- Plate that carries a 12 kg mast along a belt axis. Datum (a, l): the profile's mid-width, the carriage's middle; heights from the profile's back.
- Guide blocks: tops at 40, centres (19.5, ±80), M4 on 26 x 26.
- Belt clamp below: M3 at a = −40 and −18, l = ±40.
- Mast bracket above, 10 thick, centred on a = 51: M5 at l = ±45 and ±120; 4 mm pins at l = ±82, repeatably square. The mast, 80 wide, lies on its outer face, a = 56, and hangs down past the plate.
- Buffers at a = 19.5, height 45, faces 3,296 apart; travel between them 3,016.
- Cable chain's spacer, 15 x 24, top at 42, centre (−9.5, 65), one M4 from above. Beyond l = 80 the chain rises through plate height, at a < −1.
- 8 mm harness rises at (−9.5, 30).
- Socket on top: M3 at (15, −33) and (15, −7).
- M5 transport screw enters the +l end at a = 31.5, height 45.
- Moment about the rail: 6.8 N m. 20 a year.

Buffers 3,296 mm apart and 3,016 mm of travel make the plate 280 mm long. It reaches from a = −46, over the belt clamp, to 55.5, 0.5 mm short of the bracket's outer face. The mast's back lies on that face, at a = 56, so a flush edge milled slightly proud would hold the mast off its bracket. I mill it from 10 mm 6061 plate in three set-ups; the mast's moment stresses it by only 6,800 / (280 × 10² / 6) = 1.5 MPa.

Screws into blocks, clamp and spacer are counterbored, so the top stays clear. The bracket's screws come from below through 5.5 mm holes, whose play lets the pins locate. One pin enters a 4.02 mm hole, the other a slot 6 mm long on their line: it holds the angle and forgives the pins' spacing.

Beyond l = 80 the corner over the chain is cut away, so the chain can rise. A groove 15.4 mm wide and 2 deep underneath keeps the spacer in line at its height and runs out into that cut, so the spacer slides in with the mast in place. The harness has a 12 mm hole, chamfered on both sides. The end face is tapped M5 for the transport screw.

The part in OpenSCAD (millimetres):

```openscad
// X carriage. x is a and y is l; z = 0 is the plate's underside, 40 above the profile's back.

$fn = 96;
eps = 0.01;

// by thread size
PITCH = [[3, 0.5], [4, 0.7], [5, 0.8], [6, 1], [8, 1.25], [10, 1.5], [12, 1.5], [16, 1.5]];
CORE = [[3, 2.5], [4, 3.3], [5, 4.2], [6, 5], [8, 6.8], [10, 8.5], [12, 10.5], [16, 14.5]];
CLEAR = [[3, 3.4], [4, 4.5], [5, 5.5], [6, 6.6], [8, 9]];
COUNTERBORE = [[3, 6], [4, 7.5], [5, 10]];
DRILL_POINT = 118;
LEAD = 0.5;  // lead-in of the dowels' hole and slot
CABLE_EDGE = 1;  // chamfer where a lead passes a hole
DOWEL_SLIP = 4.02;
DOWEL_SLOT_L = 6;  // the second dowel stands in a slot along the two dowels' line, which takes up the error of their distance
AXIS_W = 80;
TROUGH_A = -9.5;
TROUGH_W = 17;
RAIL_A = 19.5;
BELT_A = -29;
CABLE_HOLE_D = 12;
X_PLATE_L = 280;
PLATE_T = 10;
PLATE_R = 1;
BLOCK_HOLES = [for (a = [-13, 13], l = [-13, 13]) [a, l]];
X_BLOCKS = [-80, 80];
JAW_GRIP = 7;
JAW_HOLES = [for (a = [-11, 11], l = [-40, 40]) [a, l]];
LOCK_X = -12;
LOCK_TAP = 10;
LINK_W = 15;
LINK_L = 24;
AXIS_X = -14;
MAST_X = 42;
X_PLATE_A0 = -46;
MAST_GAP = 0.5;  // the plate's edge stands back from the mast, which bears on the bracket alone
X_PLATE_A1 = MAST_X - AXIS_X - MAST_GAP;
BLOCK_GRIP = 5.5;
GUSSET_T = 10;
GUSSET_FEET = [-120, -45, 45, 120];
FOOT_DOWELS = [-82, 82];
X_LINK_L = 65;
DROP_SEAT = 2;
DROP_PLAY = 0.4;
// the X carriage's corner is cut away, where the chain rises to its loop at the far end of travel
CORNER_A = TROUGH_A + TROUGH_W / 2;
CORNER_L = 80;
CORNER_R = 7.5;
RISER_R = 24;  // the harness bends up from the chain's moving end, through a hole in the plate
RISER_L = X_LINK_L - LINK_L / 2 - RISER_R;
MAST_SOCKET_A = 30;
MAST_SOCKET_L = -20;
EAR_HOLES = [for (l = [-13, 13]) [-15, l]];

BLOCK_SCREWS = [for (at = X_BLOCKS, p = BLOCK_HOLES) [RAIL_A + p[0], at + p[1]]];
JAW_SCREWS = [for (p = JAW_HOLES) [BELT_A + p[0], p[1]]];
GUSSET_SCREWS = [for (l = GUSSET_FEET) [MAST_X - AXIS_X - GUSSET_T / 2, l]];
GUSSET_DOWELS = [for (l = FOOT_DOWELS) [MAST_X - AXIS_X - GUSSET_T / 2, l]];
MAST_SOCKET_SCREWS = [for (p = EAR_HOLES) [MAST_SOCKET_A + p[0], MAST_SOCKET_L + p[1]]];
LOCK_HOLE = [RAIL_A - LOCK_X, X_PLATE_L / 2, PLATE_T / 2];
DROP_SCREW = [TROUGH_A, X_LINK_L];
DROP_GROOVE = [for (l = [X_LINK_L - LINK_L / 2, CORNER_L + CORNER_R]) [TROUGH_A, l]];
RISER_HOLE = [TROUGH_A, RISER_L + 1];

function point_of(d) = d / 2 / tan(DRILL_POINT / 2);
function core_depth(m, depth) = depth + 2.5 * lookup(m, PITCH);

// The holes go down from z = 0.
module bore(d, depth) {
    translate([0, 0, -depth])
        cylinder(d = d, h = depth + eps);
}

module lead_in(d, lead) {
    translate([0, 0, -lead])
        cylinder(r1 = d / 2, r2 = d / 2 + lead + eps, h = lead + eps);
}

module tapped(m, depth) {
    core = lookup(m, CORE);
    bottom = core_depth(m, depth);
    rotate_extrude()
        polygon([
            [0, eps],
            [0, -bottom - point_of(core)],
            [core / 2, -bottom],
            [core / 2, -depth],
            [m / 2, -depth],
            [m / 2, eps]
        ]);
}

module counterbored(m, depth, grip) {
    bore(lookup(m, CLEAR), depth + eps);
    bore(lookup(m, COUNTERBORE), depth - grip);
}

// Through the plate, with its length along y.
module dowel_slot() {
    reach = (DOWEL_SLOT_L - DOWEL_SLIP) / 2;
    hull()
        for (y = [-reach, reach])
            translate([0, y, 0])
                bore(DOWEL_SLIP, PLATE_T + eps);
    hull()
        for (y = [-reach, reach])
            translate([0, y, 0])
                lead_in(DOWEL_SLIP, LEAD);
}

module outline() {
    offset(r = PLATE_R) offset(delta = -PLATE_R)
        offset(r = -CORNER_R) offset(delta = CORNER_R)
            difference() {
                translate([X_PLATE_A0, -X_PLATE_L / 2])
                    square([X_PLATE_A1 - X_PLATE_A0, X_PLATE_L]);
                translate([CORNER_A - AXIS_W, CORNER_L])
                    square([AXIS_W, X_PLATE_L]);
            }
}

difference() {
    linear_extrude(PLATE_T)
        outline();

    translate([0, 0, PLATE_T]) {
        for (p = BLOCK_SCREWS)
            translate(p) counterbored(4, PLATE_T, BLOCK_GRIP);
        for (p = JAW_SCREWS)
            translate(p) counterbored(3, PLATE_T, JAW_GRIP);
        for (p = GUSSET_SCREWS)
            translate(p) bore(lookup(5, CLEAR), PLATE_T + eps);
        for (p = MAST_SOCKET_SCREWS)
            translate(p) bore(3, PLATE_T + eps);
    }

    // seat of the chain's end link, in the underside
    translate([0, 0, -eps])
        linear_extrude(DROP_SEAT + eps)
            hull()
                for (p = DROP_GROOVE)
                    translate(p) circle(d = LINK_W + DROP_PLAY);
    translate([DROP_SCREW[0], DROP_SCREW[1], PLATE_T])
        counterbored(4, PLATE_T, BLOCK_GRIP);

    // cable hole, chamfered on both faces
    translate(RISER_HOLE) {
        translate([0, 0, PLATE_T]) {
            bore(CABLE_HOLE_D, PLATE_T + eps);
            lead_in(CABLE_HOLE_D, CABLE_EDGE);
        }
        mirror([0, 0, 1])
            lead_in(CABLE_HOLE_D, CABLE_EDGE);
    }

    translate([0, 0, PLATE_T]) {
        translate(GUSSET_DOWELS[0]) {
            bore(DOWEL_SLIP, PLATE_T + eps);
            lead_in(DOWEL_SLIP, LEAD);
        }
        translate(GUSSET_DOWELS[1])
            dowel_slot();
    }

    translate(LOCK_HOLE)
        rotate([-90, 0, 0])
            tapped(5, LOCK_TAP);
}
```
